A robot cabinet's hood is a folded cover of 2 mm steel that stands on a 15 mm steel deck. Please design the piece that holds one end wall of it down; there are two per machine, so 1,000 a year.

Take the deck's top and the wall's inner face as datum. The wall is 534 mm wide. An opening in it, 416 mm wide and centred, starts 65 mm above the deck. Nuts for the door sit on the inner face 54 mm up, 219 mm either side of the middle, 8 mm across. The deck has two M8 threads, 24 mm in from the wall and 190 mm either side of the middle. A fitter reaches them with a key through the opening.

Nothing may show on the outside of the wall. The arm's loads don't pass through here, only the hood's weight and knocks. The hood comes off for major repairs.

This is a right-angle joint between a wall and a deck, so standard steel angle does it with a saw cut and two holes. S235 welds to the hood's sheet, and the weld leaves no screw heads outside. The hood then lifts off once the arm is down and the deck screws are out.

I take 40 × 40 × 4 angle. The upright leg ends 40 mm above the deck, 10 mm below the door's nuts and well under the opening. The flat leg carries two 9 mm holes, 24 mm from the wall. That leaves 13.5 mm between an M8 head and the upright leg, enough for the key, and 11.5 mm of metal outside each hole.

The length is 440 mm. It spreads the hold along most of the thin wall and runs 30 mm past each screw.

The part in CadQuery (millimetres):

```python
"""Cleat. Angle that holds the hood down on the deck"""

import cadquery as cq

CLEAR = {2.5: 2.9, 3: 3.4, 4: 4.5, 5: 5.5, 6: 6.6, 8: 9, 10: 11, 12: 13.5}
CLEAT, CLEAT_L, CLEAT_SCREWS = (40, 4), 440, 380

CLEAT_HOLES = [(24, side * CLEAT_SCREWS / 2) for side in (-1, 1)]

leg, t = CLEAT
cleat = (
    cq.Workplane("XZ")
    .polyline([(0, 0), (leg, 0), (leg, t), (t, t), (t, leg), (0, leg)])
    .close()
    .extrude(CLEAT_L / 2, both=True)
)
holes = cq.Workplane("XY").pushPoints(CLEAT_HOLES).circle(CLEAR[8] / 2).extrude(t)

result = cleat.cut(holes)
```
